This cover encloses the air-cooled petrol engine behind a survey aircraft's fuselage, and 40 are needed a year. Measured from the crank axis and the fuselage's rear face, it fits over a 12 mm bulkhead on that face, 332 mm wide, reaching 94 mm above the axis and 245 below, with M3 threads in its edge 6 mm behind the face: two on top at ±110 mm, two underneath at ±70, and one on each side 117 below the axis. Cylinders reach 152 mm sideways at 137 and 217 mm behind the face; exhausts point down at ±62 mm, 177 behind; the 60 mm crank hub ends 364 behind, where the spinner begins. The fuselage is about 335 mm wide there, cooling air comes from ahead, and the engine rolls 3° on its mounts.

The shape is a large hollow body with double curves, and 40 a year do not pay for steel tools. I rotomould it closed in PA6 with a 1.5 mm wall, then rout it open at both ends and underneath.

Cheeks reach 194 mm from the axis. That clears the cylinders by about 36 mm, while a 3° roll moves their tips only 8 mm. The cheeks also stand about 26 mm outside the fuselage on each side, so their open front ends become the air inlets.

Air leaves through two D-shaped outlets beside the shaft, each with a raised rim. A 200 × 125 mm opening underneath lets out the exhausts and more air. The shaft hole is 96 mm, 18 mm clear of the hub all round, in a raised ring that ends 6 mm short of the spinner. Rims and ring run into the body with a 3 mm radius, twice the wall: powder lies thin on a sharper edge of the mould, and the engine's shaking can crack the nylon there. The rims are 6 mm wide, which leaves 7.5 mm between them and the ring for two such radii. They stand 8 mm out of the flat rear, as a 3 mm foot and their 3 mm rounded edge would use up all of 6 mm. Body and cheeks end in this one flat, which reaches 70 mm above the axis, so that the radius runs round each rim and the ring without crossing a step or an edge. The outlets' corners are rounded to 13 mm; with 8 mm, the rims' inward bend beside the ring would have only 2 mm, and the foot's radius would not fit into it. The cheeks need the same 3 mm where they meet the body. The model draws that corner sharp, but in the mould it is an outstanding edge, and the mould's drawing has it filed to a 3 mm radius, checked with a gauge, before the first cowl is moulded. Six 3.4 mm holes match the bulkhead's threads.

CAD program (CadQuery, mm):

```python
"""Cowl.

x runs to the right, y forward, z up. The crank's axis lies at x = 0, z = 547, and the fuselage's rear face at y = -610.
"""

import math
import cadquery as cq

SHELL = 1.5
SEAM = 0.5  # gap between covers and panels
SMALL_EDGE_R = 3
BLEND_R = 3
TRIM = 10  # a moulding is this much longer at an end that is cut open
SECTIONS = 16  # steps of the loft between two rows
BELLY_Z = 300
POD_REAR = -610
POD_LOW = (80, 80)
CRANK_Z, COWL_REAR, COWL_RING_D, COWL_HOLE_D = 547, -968, 130, 96
COWL_FRONT = POD_REAR - SEAM
COWL_ROW = (168, BELLY_Z, 643, 26, 80, *POD_LOW)
# Body and cheeks end in one flat, on which the ring and the rims stand with the whole radius at their feet
COWL_ROWS = [(-926, 118, 440, 617, 106, 70, 66, 55), (-885, 146, 380, 619, 122, 74, 72, 72), (-800, 160, 328, 634, 100, 78, 72, 85),
             (-640, *COWL_ROW), (COWL_FRONT + TRIM, *COWL_ROW)]
CHEEK_ROWS = [(-926, 163, 490, 582, 40, 32, 85, 52), (-865, 183, 478, 608, 46, 50, 70, 74), (-770, 194, 470, 627, 44, 52, 52, 98),
              (COWL_FRONT + TRIM - 1, 194, 480, 634, 30, 46, 30, 100)]  # the cheeks stand out as two inlets of 3400 mm2
OUTLET_Y = -934
OUTLET = [(74, 24), (126, 24), (152, 6), (147, -20), (121, -39), (70, -48), (83, -10)]  # about the crank
OUTLET_RIM = 6
CHIN_HALF = 100
CHIN_Y = (-825, -700)
FIREWALL_T = 12


def rod(start, way, d, length):
    return cq.Solid.makeCylinder(d / 2, length, cq.Vector(start), cq.Vector(way))


def hull_spans(rows, wall=0.0):
    """Four control rows for each span of a smooth body that never overshoots its rows."""
    def along(row, slope, step):
        return [v + s * step for v, s in zip(row, slope)]

    rates = [[(v - u) / (b[0] - a[0]) for u, v in zip(a, b)] for a, b in zip(rows, rows[1:])]
    slopes = [rates[0], *([2 * p * q / (p + q) if p * q > 0 else 0 for p, q in zip(a, b)] for a, b in zip(rates, rates[1:])), rates[-1]]
    inner = [[row[0], *(row[k] + way * wall * math.hypot(1, slope[k]) for k, way in ((1, -1), (2, 1), (3, -1))), *(r - wall for r in row[4:])]
             for row, slope in zip(rows, slopes)]
    inner[0] = along(inner[0], slopes[0], wall)
    inner[-1] = along(inner[-1], slopes[-1], -wall)
    ends = list(zip(inner, slopes))
    return [[a, along(a, p, (b[0] - a[0]) / 3), along(b, q, (a[0] - b[0]) / 3), b] for (a, p), (b, q) in zip(ends, ends[1:])]


def hull_edges(row):
    """Points of a section's four corners (start, tip, end of a quarter ellipse) and four flats."""
    y, half, low, top, top_x, top_z, low_x, low_z = row
    under = [(half - low_x, y, low), (half, y, low), (half, y, low + low_z)]
    over = [(half, y, top - top_z), (half, y, top), (half - top_x, y, top)]
    corners = [under, over, *([(-x, y, z) for x, y, z in corner[::-1]] for corner in (over, under))]
    return [edge for k in range(4) for edge in (corners[k], [corners[k][-1], corners[(k + 1) % 4][0]])]


def hull_edge(points):
    a, *tip, b = [cq.Vector(*p) for p in points]
    if not tip:
        return cq.Edge.makeLine(a, b)
    if abs((tip[0] - a).Length - (tip[0] - b).Length) < 1e-9:
        return cq.Edge.makeTangentArc(a, tip[0] - a, b)
    centre = a + b - tip[0]
    to_a, to_b = a - centre, b - centre
    return cq.Edge.makeEllipse(to_a.Length, to_b.Length, pnt=centre, dir=to_a.cross(to_b), xdir=to_a, angle1=0, angle2=90)


def hull_outline(row):
    return cq.Wire.assembleEdges([hull_edge(points) for points in hull_edges(row)])


def hull_span(span):
    """The body between two rows: drawn straight along if it keeps its place and size."""
    first, last = span[0], span[-1]
    if all(abs(u - v) < 1e-9 for row in span for u, v in zip(row[1:], first[1:])):
        return cq.Solid.extrudeLinear(hull_outline(first), [], cq.Vector(0, last[0] - first[0], 0))
    outlines = []
    for step in range(SECTIONS + 1):
        t = step / SECTIONS
        shares = ((1 - t) ** 3, 3 * t * (1 - t) ** 2, 3 * t ** 2 * (1 - t), t ** 3)
        outlines.append(hull_outline([sum(s * v for s, v in zip(shares, values)) for values in zip(*span)]))
    return cq.Solid.makeLoft(outlines).copy()  # the copy gives each flat and corner a surface of its own


def hull(rows, wall=0.0):
    """The lofted body through rows along y; with a wall, the room inside it."""
    first, *others = [hull_span(span) for span in hull_spans(rows, wall)]
    return cq.Workplane(obj=first.fuse(*others, glue=True, tol=1e-4))


def drilled(holes):
    """Holes as (start, way, diameter, depth)."""
    return [rod(cq.Vector(at) - cq.Vector(way) * 2, way, d, depth + 2) for at, way, d, depth in holes]


COWL_BACK = cq.Plane(origin=(0, OUTLET_Y, CRANK_Z), xDir=(1, 0, 0), normal=(0, -1, 0))


def cowl_openings(low, high, grow=0.0):
    """The two air outlets as prisms, from low to high behind COWL_BACK."""
    face = cq.Face.makeFromWires(cq.Wire.makePolygon([cq.Vector(x, z, 0) for x, z in OUTLET[::-1]], close=True))
    outline = face.fillet2D(13, face.Vertices()).outerWire()  # leaves the rim's inward bend room for the radius at its foot
    if grow:
        outline = outline.offset2D(grow)[0]
    outlet = cq.Solid.extrudeLinear(outline, [], cq.Vector(0, 0, high - low))
    outlet = outlet.moved(COWL_BACK.location * cq.Location(cq.Vector(0, 0, low)))
    return [outlet, outlet.mirror("YZ")]


def cowl_body(wall=0.0):
    ring = rod((0, COWL_REAR + wall, CRANK_Z), (0, 1, 0), COWL_RING_D - 2 * wall, 110)
    rims = cowl_openings(-30, -wall, OUTLET_RIM - wall)
    flat_y = COWL_ROWS[0][0] + wall
    body = hull(COWL_ROWS, wall).union(hull(CHEEK_ROWS, wall))  # the mould's edge between them is filed to a radius of 3
    for boss in (*rims, ring):
        # the mould shapes only the outside; the inside is drawn with the same radius
        body = body.union(cq.Workplane(obj=boss))
        body = body.edges().filter(lambda e: abs(e.Center().y - flat_y) < 0.01 and e.distance(boss) < 0.01).fillet(BLEND_R)
    ends = body.faces("|Y").filter(lambda f: f.Center().y < OUTLET_Y + wall + 1)
    return ends.edges().fillet(SMALL_EDGE_R - wall / 2)


COWL_SCREW_Y = POD_REAR - FIREWALL_T / 2
COWL_SCREWS = [*(((side * COWL_ROW[0], COWL_SCREW_Y, 430), (-side, 0, 0)) for side in (1, -1)),
               *(((x, COWL_SCREW_Y, BELLY_Z), (0, 0, 1)) for x in (-70, 70)),
               *(((x, COWL_SCREW_Y, COWL_ROW[2]), (0, 0, -1)) for x in (-110, 110))]
COWL_HOLES = [(at, way, 3.4, 4) for at, way in COWL_SCREWS]

front = cq.Workplane("XY", origin=(-300, COWL_FRONT, 0)).box(600, -COWL_FRONT, 900, centered=False)
chin_opening = (
    cq.Workplane("XY", origin=(0, sum(CHIN_Y) / 2, 0))
    .rect(2 * CHIN_HALF, CHIN_Y[1] - CHIN_Y[0])
    .extrude(BELLY_Z + 80)
    .edges("|Z")
    .fillet(20)
)

part = cowl_body().cut(cowl_body(SHELL)).cut(front)
for opening in cowl_openings(-8, 5):
    part = part.cut(cq.Workplane(obj=opening))
part = part.cut(cq.Workplane(obj=rod((0, COWL_REAR - 5, CRANK_Z), (0, 1, 0), COWL_HOLE_D, 10)))
part = part.cut(chin_opening)
for screw_hole in drilled(COWL_HOLES):
    part = part.cut(cq.Workplane(obj=screw_hole))

result = part
```
